- Keeps a 6 mm wide 3GT belt from dropping off a motor's pulley whose shaft stands upright. It turns with the pulley at up to 3,900 rpm.
- The aluminium pulley has 20 teeth, Ø18.3 over the tips. Its teeth end at the datum. Below them a plain round nose, Ø14.04 js7, reaches down 7 mm. Inside, it is bored Ø8 for the motor's shaft to 4 mm below the datum, and Ø3 from there on.
- The pulley's teeth are cut from that end, so this piece goes on afterwards, and must stay on without play.
- 12 mm below the datum lies a solid bridge of the arm.
- Only the belt's weight and side wander load it.
- 300 a year.

A press fit alone holds this flange, with no screw or glue to work loose. The bore is Ø14 H7, so on the js7 nose it is tight by 0.013 to 0.049 mm, and grips at both limits.

A disc only 2 mm thick would have little to grip with and could tilt. A hub therefore runs down the full 7 mm of the nose, 5 mm clear of the bridge. It is Ø17, with a 1.5 mm wall. At the tightest fit it stretches by 0.049 / 14 = 0.35 %, or at most 245 MPa, which 6061-T6 still bears at 276.

The press also squeezes the hollow nose. At the tightest fit a shaft bore already finished to Ø8 closes there by 0.01 to 0.02 mm, which can use up the play of the motor's shaft. The pulley's designer is therefore asked to leave 0.2 mm on the diameter of that bore, and to have it finished to Ø8, right down to its floor, after the flange is on and before the pulley goes onto its shaft.

The rim is Ø22.3, 2 mm above the tooth tips all round, enough to catch the belt's edge. A 0.5 mm lead-in at the toothed end starts the press straight. It is turned from bar.

The part in build123d (millimetres):

```python
"""Roll pulley flange."""

import math
from build123d import *

LEAD_IN = 0.5
BELT_PITCH = 3
PITCH_LINE = 0.38
LIP, LIP_THICKNESS = 2, 2  # the shafts stand upright: every pulley has a lip under its belt, and each small one has another above
FIRST_TEETH = (20, 64)
PULLEY_NOSE = 14  # the press squeezes the hollow nose, so the pulley's shaft bore is finished after it
PULLEY_NOSE_LENGTH = 7
FLANGE_HUB = 17


def pulley_radius(teeth):
    return teeth * BELT_PITCH / (2 * math.pi) - PITCH_LINE


def outline(points, plane=Plane.XZ):
    """A sketch through corner points; on XZ, the half section (radius, z) of a round piece."""
    with BuildSketch(plane) as sketch:
        with BuildLine():
            Polyline(*points, close=True)
        make_face()
    return sketch.sketch


def turned(outside, inside):
    with BuildPart() as piece:
        revolve(outline(outside + inside), Axis.Z)
    return piece.part


def bore(diameter, z0, z1):
    """From z1 down to z0, with a lead-in at both ends."""
    r = diameter / 2
    return [(r + LEAD_IN, z1), (r, z1 - LEAD_IN), (r, z0 + LEAD_IN), (r + LEAD_IN, z0)]


def pulley_flange_profile(teeth):
    """It seats against the teeth's ends, on z = 0."""
    r, tip = pulley_radius(teeth) + LIP, -PULLEY_NOSE_LENGTH
    return [(FLANGE_HUB / 2, tip), (FLANGE_HUB / 2, -LIP_THICKNESS), (r, -LIP_THICKNESS), (r, 0)], [*bore(PULLEY_NOSE, tip, 0)[:2], (PULLEY_NOSE / 2, tip)]


result = turned(*pulley_flange_profile(FIRST_TEETH[0]))
```
